- Holds the idler that turns a belt back at the far end of a moving beam.
- Datum: middle of the lower rear edge of the beam's end block. The block's rear face is 32 mm wide and 26 mm high.
- Block threads: M4, 7.5 mm deep, 9 mm to either side and 6 mm up.
- Idler axis: 2 mm toward the beam's middle, 20 mm up.
- Idler: bore 5 mm, 10.6 mm long over its hub, held by an M5 × 16 screw.
- Belt's middle plane: 11.65 mm behind the block.
- Load: 140 N toward the beam's middle, from 70 N in each run.
- It travels with the beam, so keep it light. 600 a year.

The belt's plane gives the thickness: 11.65 mm less half the idler, 5.3 mm, leaves 6.35 mm, a stock plate. That also lets the idler's screw bite 5.4 mm into the plate's own thread, so nothing is needed behind it.

The screw is the weak point, since the belt pulls 5.3 mm off the plate. 140 N × 5.3 mm = 742 Nmm, which on an M5 thread's root is about 116 MPa, low for a stainless screw.

The outline is a plain 32 × 27 mm rectangle with 2 mm corners, in line with the block. Aluminium keeps it near 14 g. The pull acts 14 mm above two screws 18 mm apart, which adds 140 × 14 / 18 = 109 N on each, little for M4.

It is laser-cut flat. The M5 thread and the two countersunk holes are made in a jig, and the plate is anodised.

The model, in build123d:

```python
"""X idler plate."""

from build123d import *

RIGHT = (1, 0, 0)
BACK = (0, 1, 0)
UP = (0, 0, 1)
CLEAR = {2: 2.4, 2.5: 2.9, 3: 3.4, 4: 4.5, 5: 5.5}
SINK = 2.24  # ISO 10642 head, in thread diameters
SLAB = 6.35
LEG_X = 240
SEAT_Z = 294
GUIDE_H = 16
CARRIAGE_W = 32
BLOCK_Z = SEAT_Z + GUIDE_H
BLOCK_H = 26
BLOCK_REAR_SCREWS = [(-9, 6), (9, 6)]
X_BELT_Z = 330
X_IDLERS = [(-236, X_BELT_Z), (238, X_BELT_Z)]


def at(point, out=UP, across=None):
    """A place at point, with its z along out and its x along across."""
    return Location(Plane(origin=point, z_dir=out, x_dir=across or (BACK if out[0] and not out[1] else RIGHT)))


def outline(points):
    """A sketch through corners (x, y), or (x, y, radius) where they are round."""
    with BuildSketch() as sketch:
        Polygon(*[p[:2] for p in points], align=None)
        for x, y, r in [p for p in points if len(p) == 3]:
            fillet(sketch.vertices().sort_by_distance((x, y, 0))[0], r)
    return sketch.sketch


def holes(points, out, d, depth):
    """Holes in the face that looks along out."""
    with Locations(*[at(p, out) for p in points]):
        Cylinder(d / 2, depth, align=(Align.CENTER, Align.CENTER, Align.MAX), mode=Mode.SUBTRACT)


def countersunk(points, out, d, depth):
    holes(points, out, CLEAR[d], depth)
    with Locations(*[at(p, out) for p in points]):
        Cone(CLEAR[d] / 2, SINK * d / 2, (SINK * d - CLEAR[d]) / 2, align=(Align.CENTER, Align.CENTER, Align.MAX), mode=Mode.SUBTRACT)


def pierce(points, d):
    """Round holes in a sketch."""
    with Locations(*points):
        Circle(d / 2, mode=Mode.SUBTRACT)


def rounded(w, h, r, x=0, y=0):
    return outline([(x + a * w / 2, y + b * h / 2, r) for a, b in ((-1, -1), (1, -1), (1, 1), (-1, 1))])


with BuildPart() as plate:
    with BuildSketch(Plane.XZ):
        add(rounded(CARRIAGE_W, BLOCK_H + 1, 2, y=(BLOCK_H + 1) / 2))
        pierce([(X_IDLERS[1][0] - LEG_X, X_BELT_Z - BLOCK_Z)], 5)
    extrude(amount=-SLAB)
    countersunk([(u, SLAB, v) for u, v in BLOCK_REAR_SCREWS], BACK, 4, SLAB)

result = plate.part
```
